This tread gives a 500 g sumo robot its grip on a smooth indoor ring. Measure z along the axle from the wheel's inner face; mm.

- Sits on a steel hub 23 in diameter and 20 wide, with three grooves 2 wide and 1 deep, centred at z 3, 9 and 18
- The axle runs 15 above the ring
- A 2 mm hexagon key must reach an M4 set screw in the hub at z 14, square to the axle
- Carries up to 1.9 N; must not turn on the hub at 0.12 N m
- Aim for a friction coefficient of 1 when clean
- Dust is wiped off between matches
- 400 a year

Grip and easy wiping point to soft silicone. A loose ring could creep under push, so the tyre is cured round the primed hub in a simple mould. At 0.12 N m the bond carries 0.12 / 0.0115 = 10 N over about 1,400 mm², under 0.01 MPa.

The axle height sets the diameter at 30 mm, which gives 3.5 mm of rubber over the hub. The silicone fills the three grooves, and these hold it against side forces. The tread is flat over its 20 mm width for full contact, with its edges rounded 0.5 mm.

One radial hole of 5 mm lies over the set screw. It passes the key with room to spare, and also the 4 mm screw, so the wheel can be fitted and removed with the tyre in place.

The part in build123d (millimetres):

```python
"""Tyre."""

from build123d import *

TYRE_D, WHEEL_W, TYRE_EDGE = 30, 20, 0.5  # diameter
HUB_D = 23
GROOVE_D, GROOVE_W, GROOVES = 21, 2, (3, 9, 18)  # anchor the tyre
SET_SCREW_Z = 14
KEY_HOLE_D = 5  # through the tread
UP = (Align.CENTER, Align.CENTER, Align.MIN)

with BuildPart() as tyre:
    with BuildSketch(Plane.XZ) as section:
        with Locations((HUB_D / 2, 0)):
            Rectangle((TYRE_D - HUB_D) / 2, WHEEL_W, align=(Align.MIN, Align.MIN))
        fillet(section.vertices().group_by(Axis.X)[-1], TYRE_EDGE)
        with Locations(*[(HUB_D / 2, z) for z in GROOVES]):
            Rectangle(HUB_D - GROOVE_D, GROOVE_W)
    revolve(axis=Axis.Z)
    with Locations(Plane.YZ * Location((0, SET_SCREW_Z))):
        Cylinder(KEY_HOLE_D / 2, TYRE_D, align=UP, mode=Mode.SUBTRACT)

result = tyre.part
```
